The shoulder bearings of a robot arm need a retainer on their outer side.

The bearing's outer ring is 28 mm across and ends flush with the housing's face. Its solid land runs from 23 to 28 mm diameter; inside that are the seal and the turning inner ring. A 17 mm shaft passes out through the middle. The housing has four M3 threads, 17 mm to each side and 17 mm above and below the shaft's centre. A felt ring, 16.4 mm inside, 30 mm outside and 3 mm thick, is glued to the retainer's outer face and rubs on the shaft.

If someone pulls the arm straight outwards, the retainer holds 50 N through the outer ring. Indoor use, 240 pieces a year.

The retainer must touch the outer ring and nothing that turns. A 24 mm hole does that: it overlaps the ring's land by 2 mm all round, stays outside the seal and leaves 3.5 mm to the shaft.

The rest is a 44 mm square with 5 mm corners and four 3.4 mm holes. That gives 5 mm from each hole's centre to the edges, and a flat seat for the 30 mm felt ring.

I laser-cut it from 2 mm S235, then tumble and zinc plate it. The 50 N pull puts 12.5 N on each screw, 10 mm outside the ring's edge. On a strip 15 mm wide that is 12.5 × 10 / 10 = 13 MPa, so 2 mm is ample and no machining is needed.

The model, in CadQuery:

```python
"""Bearing cover."""

import cadquery as cq

CLEAR = {3: 3.4, 4: 4.5, 5: 5.5, 6: 6.6}


def corners(x, y, about=(0, 0)):
    return [(about[0] + i * x, about[1] + j * y) for i, j in ((1, 1), (-1, 1), (-1, -1), (1, -1))]


B6001 = (12, 28, 8, 17.1, 23)
COVER_BOLTS = corners(17, 17)
COVER = (44, 2)

cover = (
    cq.Workplane("XY")
    .rect(COVER[0], COVER[0])
    .extrude(COVER[1])
    .edges("|Z")
    .fillet(5)
    .cut(cq.Workplane("XY").circle((B6001[4] + 1) / 2).extrude(COVER[1]))
    .cut(cq.Workplane("XY").pushPoints(COVER_BOLTS).circle(CLEAR[3] / 2).extrude(COVER[1]))
)

result = cover
```
